- Main boom of a machine that holds glass panes. A second boom slides out of its front by 700 mm.
- Datum: the boom's pivot; distances run along the boom.
- Sliding boom: 80 mm square. Four plastic pads, 56 long, 66 wide and 4 thick, on shims of about 0.8 mm chosen for each machine, guide it at this part's mouth, centred 1,090 mm ahead; plates welded round the outside brace the mouth. Each pad has two M5 screws 44 mm apart across the boom. Play: about 0.2 mm a side. Four more pads, on the sliding boom's rear end, run inside this part from 48 mm behind the pivot to 708 ahead; each has a groove 14 wide and 2 deep along its middle.
- A lift bridge is welded on from 500 to 540 mm ahead. An end plate closes the rear, 90 mm behind.
- On top, M5 screws hold a lamp 60 mm behind and a hose block 52 and 88 ahead. Underneath, a junction box has M5 screws 107 and 135 ahead.
- Loads: 7.5 kNm of bending just ahead of the bridge; 1.2 kNm of twist.
- Outdoors. 120 a year.

Bending and twist together call for a closed section, and the square sliding boom calls for a square one. Folded plate would need long seams that pull it crooked. Standard cold-formed tube comes straight. It needs sawing, and its inner weld bead ground flush for 60 mm at the mouth, so that the shim there lies flat; farther in, the rear pads' grooves straddle the bead.

I take 100 x 100 x 5 mm in S355. Its 90 mm inside leaves 5 mm on each side of the sliding boom, which 4 mm of pad and 0.8 of shim fill with 0.2 to spare. The tube may come 0.8 mm narrow, which takes 0.4 from each side, so the shims are chosen to suit. Bending gives 7.5 kNm / 54 cm³ = 139 MPa, and the twist adds about 13 MPa of shear.

The tube runs from 90 mm behind the pivot to 1,120 ahead, 2 mm past the pads, so it is 1,210 mm long. M5 threads are cut straight into the 5 mm wall, six turns each: two on every side at the mouth, three on top and two below. These last five lie on the centre line, where the rear pads' grooves clear the screws' tips. No hole lies near the bridge, where bending is highest. It is powder-coated after welding.

CAD program (CadQuery, mm):

```python
"""Outer tube. The origin is on its centre line, 157 mm above the pivot; z runs rearward, and the tube's top is toward +y."""

import cadquery as cq

SIDES = (-1, 1)  # left, right
OUTER = (100, 5)
OUTER_U = (-1120, 90)
PAD_HOLES = 44
PAD_U = -1090
MANIFOLD_U = -130
MANIFOLD_SCREWS = (42, 78)
LAMP_U = 60
JUNCTION_U = -121
JUNCTION_SCREWS = 28


def drill(diameter, depth, *places, turn=0):
    """Holes into the tube's top at each (x, z), turned about the centre line by `turn` degrees."""
    return (
        cq.Workplane("XZ", origin=(0, OUTER[0] / 2, 0))
        .pushPoints(places)
        .circle(diameter / 2)
        .extrude(depth)
        .rotate((0, 0, 0), (0, 0, 1), turn)
    )


def tube(width, height, wall, start, end):
    """Cold-formed hollow section, EN 10219."""
    plane = cq.Workplane("XY", origin=(0, 0, start))
    outside = plane.rect(width, height).extrude(end - start).edges("|Z").fillet(2 * wall)
    inside = plane.rect(width - 2 * wall, height - 2 * wall).extrude(end - start).edges("|Z").fillet(wall)
    return outside.cut(inside)


part = tube(OUTER[0], OUTER[0], OUTER[1], *OUTER_U)
for k in range(4):
    part = part.cut(drill(5, 8, *[(s * PAD_HOLES / 2, PAD_U) for s in SIDES], turn=90 * k))
part = part.cut(drill(5, 8, (0, LAMP_U), *[(0, MANIFOLD_U + u) for u in MANIFOLD_SCREWS]))
part = part.cut(drill(5, 8, *[(0, JUNCTION_U + s * JUNCTION_SCREWS / 2) for s in SIDES], turn=180))

result = part
```
